- Job: carry 5 W from a processor to the cast aluminium heat sink under it.
- The processor's face is 15 × 15 mm. The sink's face is flat and larger on all sides.
- Nominal gap between the faces: 0.6 mm. Allow for 0.1 mm either way.
- The temperature drop across the gap should stay under 15 K.
- The processor is soldered on fine balls, so it must not be pressed hard. Sink and board are screwed together once and may be parted for repair.
- Quantity: 10,000 a year.

Air in a 0.6 mm gap would insulate, and a rigid shim couldn't follow a gap that varies by 0.1 mm. I use a soft silicone sheet filled with ceramic. I ask for at least 1.2 W/m·K, which in the widest gap gives 0.0007 m / (1.2 × 0.000225 m²) × 5 W = 13 K.

The sheet is 0.8 mm thick, so the nominal gap squeezes it by a quarter. At 0.7 mm it is still squeezed by an eighth and touches both faces; at 0.5 mm by three eighths, which a soft grade allows without loading the solder balls much.

The outline is the processor's own 15 × 15 mm, since area beyond the chip would carry little heat. Corners of 1 mm radius suit a steel-rule die, which is cheap and cuts soft sheet well. Unlike paste, the pad comes off whole at a repair.

The model, in CadQuery:

```python
"""Thermal pad."""

import cadquery as cq

SOC_Y = 126
SOC_SIDE = 15
SINK_TOP = 35

THERMAL_PAD_THICK = 0.8  # squeezed by a quarter

result = (
    cq.Workplane("XY", origin=(0, SOC_Y, SINK_TOP))
    .rect(SOC_SIDE, SOC_SIDE)
    .extrude(THERMAL_PAD_THICK)
    .edges("|Z")
    .fillet(1)
)
```
